- This panel closes the radiator end of a generator set's sound-damping canopy. It comes off when the silencer behind it needs work.
- Datum: the opening's centre line and lower edge, and the canopy's outer end face.
- Opening: 1,086 mm wide, 1,400 mm high.
- The canopy's corners carry a strip on each side, 48 mm behind the outer face. Each has M6 threads 517 mm from the centre line, at heights of 50, 700 and 1,350 mm.
- A rock wool slab, 986 x 1,360 x 25 mm, is glued inside.
- The silencer's nearest edge is 174 mm behind the outer face.
- Hot cooling air fills the bay and leaves by the roof, so no air passes here.
- Rain and sun outside; 120 a year.

A plain, removable cover at 120 a year does not repay a press tool, so it is 2 mm DC01, laser-cut, folded and powder-coated.

At 1,082 x 1,394 mm it has gaps of 2 mm at the sides and bottom and 4 mm at the top. The sides fold back 48 mm and then 32 mm inward. These lips lie flat on the corner strips, so the screws clamp sheet on sheet and do not pull the face in.

Each lip has three 7.5 mm holes for M6. In front of each is a 26 mm hole in the face, which lets the screw's head and a key through and is then shut with a rubber plug.

Between the lips' tips 1,018 mm is free, so the 986 mm slab goes in flat. The top and bottom have plain 44 mm flanges that stiffen the edges.

The part in CadQuery (millimetres):

```python
"""Front panel."""

import cadquery as cq

SIDES = -1, 1
T, BEND = 2, 4  # sheet, and the outside radius of its bends
FLANGE = 44
DEPTH = 50
END_Y, END_PANEL_Z, END_GAP, END_PANEL_LIP = 543, (686, 2086), 2, 32
PLUG_Y = 517
PLUG_Z = (736, 1386, 2036)
PLUG_HOLE = 26


def block(width, y0, y1, z0, z1):
    """A box centred on x = 0."""
    return cq.Workplane(origin=(0, y0, z0)).box(width, y1 - y0, z1 - z0, centered=(True, False, False))


def pan(width, z0, z1, lip, depth=DEPTH, flange=FLANGE):
    """A sheet pan with its face on y = 0 and four flanges toward +y, those at the sides with a lip inward."""
    # face with the bottom and top flanges
    upright = (
        block(width - 2 * BEND, 0, flange, z0, z1)
        .edges("|X and <Y").fillet(BEND)
        .cut(block(width, T, flange, z0 + T, z1 - T).edges("|X and <Y").fillet(BEND - T))
    )
    # face with the side flanges and their lips
    low, high = z0 + BEND, z1 - BEND
    across = (
        block(width, 0, depth, low, high)
        .edges("|Z").fillet(BEND)
        .cut(block(width - 2 * T, T, depth - T, low, high).edges("|Z").fillet(BEND - T))
        .cut(block(width - 2 * lip, depth - BEND, depth, low, high))
    )
    return upright.union(across)


def holes(d, places, start, end):
    """Cutters along y at places (x, z)."""
    return cq.Workplane("XZ", origin=(0, start, 0)).pushPoints(places).circle(d / 2).extrude(start - end)


fixings = [(s * PLUG_Y, z - END_PANEL_Z[0]) for s in SIDES for z in PLUG_Z]
height = END_PANEL_Z[1] - END_PANEL_Z[0]

result = (
    pan(2 * (END_Y - END_GAP), END_GAP, height - 2 * END_GAP, END_PANEL_LIP, depth=DEPTH - T)
    .cut(holes(PLUG_HOLE, fixings, 0, T))
    .cut(holes(7.5, fixings, T, DEPTH))
)
```
